- Seals a plastic cover on the cast housing of a robot joint against dust and splashes (IP54).
- The housing's rim is a round wall, 108 mm inside and 116 mm outside, cut off by a plane at 14° to square. At the four screws its inside is relieved to a radius of 55.5 mm.
- The cover's seat is parallel to that plane and ends 1.35 mm above it when screwed down. It has room for a ring whose outline, seen along the joint axis, is 116.6 mm across. Inward the seat ends with the cover's thin wall, at a radius of 55.5 mm on the high side of the slope and 56.2 mm on the low side.
- Four screws on a 103 mm circle hold the cover, so the closing force must stay low.
- The cover is opened for service and closed again.
- 18,000 a year

Four screws on a thin plastic cover can't squeeze solid rubber evenly, so the gasket is soft foam: closed-cell EPDM, because open cells would let splashes through. It is cut from 2 mm sheet on a steel-rule die, and the 1.35 mm gap squeezes it by a third.

The sloping cut makes the round rim an ellipse, so the gasket is one too: 119.3 × 115.8 mm outside. That is the circle of 115.8 mm divided by cos 14° in the long direction. The band is 3.3 mm wide. It stays 0.1 mm inside the wall's outer edge and 0.6 mm off the inner one, so it lies on the 4 mm wall. At the screws it overhangs the relief by 0.9 mm and still lies on 2.4 mm of wall.

The cover's seat is narrower than the band and sets the width that seals. The gasket stands square to the slope, so its squeezed top lies 0.3 mm toward the low side. There the seat presses on 57.9 + 0.3 − 56.2 = 2.0 mm, and on the high side on 57.9 − 0.3 − 55.5 = 2.1 mm. This outer strip has the housing's wall under it all round, at the screws too.

The part in CadQuery (millimetres):

```python
"""Large cap gasket."""

import math
import cadquery as cq

r, slope = 58, 14
GASKET = 2


def gasket_radii(r):
    return r - 3.4, r - 0.1


stretch, (inner, outer) = 1 / math.cos(math.radians(slope)), gasket_radii(r)
gasket = (
    cq.Workplane("XY")
    .ellipse(outer * stretch, outer)
    .ellipse(inner * stretch, inner)
    .extrude(GASKET)
)

result = gasket
```
